In a toy's battery bay, two neighbouring AAA cells are joined in series at one end. I need the piece that links them, 200,000 a year.

The cells lie 10.8 mm apart, with their axes 5.4 mm below the underside of the bay's roof. One shows its plus pip. The other's minus end is reached by a coil spring, 4.6 mm inside, which is soldered to your piece and presses with about 5 N.

The piece slides up from below into a groove 20 mm wide that takes up to 0.45 mm of thickness. Midway between the cells the roof has a slot 3.3 mm wide. The roof is 1.4 mm thick, with a recess 0.45 mm deep and 2.3 long behind the slot, away from the cells. Next to the slot the recess is 0.4 mm deeper over a length of 0.4 mm, which leaves room for a bend. Nothing may stand above the roof, and the piece must stay when cells are changed. Current: 0.4 A, 1.7 A at worst.

Brass C260 strip, 0.4 mm thick, is stamped in a progressive die and nickel-plated, which keeps the contact faces clean. The strip slides freely in the 0.45 mm groove. At 1.7 A its section of 9.2 × 0.4 mm, less a 1.5 mm hole, carries only 0.6 A/mm².

The plate is 19.8 × 9.2 mm, 0.2 mm narrower than its groove. Both poles get the same dimple, 0.8 mm high and 3.8 mm across at its foot. One meets the plus pip; the other centres the spring for soldering.

A tab 3 mm wide passes the roof and is bent over after insertion, reaching 2 mm behind the plate. Its top lies 1.35 mm above the roof's underside, so it stays flush, and no screw is needed. The inner bend radius equals the strip's thickness.

The 1.5 mm hole between the dimples takes the die's pilot, so dimples and outline stay in register.

The model, in build123d:

```python
"""Bridge contact.

The origin is the middle of the plate's top edge, on its back, at the underside of the roof. Y points up and Z toward the cells.
CELL_Z and BAY_ROOF are heights in the toy; only their difference counts here.
"""

import math
from build123d import *

Y = Vector(0, 1, 0)
Z = Vector(0, 0, 1)
CELL_PITCH = 10.8
CELL_Z = 55.2
STRIP, CONTACT_WIDTH, CONTACT_HIGH, CONTACT_CORNER = 0.4, 9, 9.2, 0.6
DIMPLE, BRIDGE_POLES = (2.2, 0.8), (-CELL_PITCH / 2, CELL_PITCH / 2)  # dimple: top and height
TAB_WIDTH = 3
TAB_SUNK = 0.45
BRIDGE_TAB = 2
TAB_HOLE = (1.5, 1.5)
BAY_ROOF = 60.6
TRAY_WALL = 1.4


def rod(at, way, length, d, draft=0.0):
    """A round boss or hole from at along way; with draft it widens as it goes."""
    plane = Plane(origin=at, z_dir=way)
    if draft:
        return Solid.make_cone(d / 2, d / 2 + length * math.tan(math.radians(draft)), length, plane)
    return Solid.make_cylinder(d / 2, length, plane)


def tab_length(reach):
    """Of a tab that is still straight, from the top edge of its plate."""
    return TRAY_WALL - TAB_SUNK + reach - 2 * STRIP + math.pi / 2 * 1.5 * STRIP


poles = BRIDGE_POLES
reach = BRIDGE_TAB
bent = True

(top, high), floor, level = DIMPLE, TRAY_WALL - TAB_SUNK, CELL_Z - BAY_ROOF
with BuildPart() as part:
    with BuildSketch():
        RectangleRounded(CONTACT_WIDTH + poles[-1] - poles[0], CONTACT_HIGH, CONTACT_CORNER, align=(Align.CENTER, Align.MAX))
        if not bent:
            Rectangle(TAB_WIDTH, tab_length(reach), align=(Align.CENTER, Align.MIN))
    extrude(amount=STRIP)
    if bent:
        with BuildSketch(Plane.YZ) as bend:
            Polygon((0, 0), (floor, 0), (floor, -reach), (floor + STRIP, -reach), (floor + STRIP, STRIP), (0, STRIP), align=None)
            fillet(bend.vertices().sort_by_distance((floor + STRIP, STRIP))[0], 2 * STRIP)
            fillet(bend.vertices().sort_by_distance((floor, 0))[0], STRIP)
        extrude(amount=TAB_WIDTH / 2, both=True)
    for z, mode in ((STRIP, Mode.ADD), (0, Mode.SUBTRACT)):
        with Locations(*((x, level, z) for x in poles)):
            Cone(top / 2 + high, top / 2, high, align=(Align.CENTER, Align.CENTER, Align.MIN), mode=mode)
    if len(poles) > 1:
        add(rod((0, level, -1), Z, 2, TAB_HOLE[0]), mode=Mode.SUBTRACT)
    elif bent:
        add(rod((0, 0, TAB_HOLE[1] - reach), Y, 2, TAB_HOLE[0]), mode=Mode.SUBTRACT)
    else:
        add(rod((0, tab_length(reach) - TAB_HOLE[1], -1), Z, 2, TAB_HOLE[0]), mode=Mode.SUBTRACT)

result = part.part
```
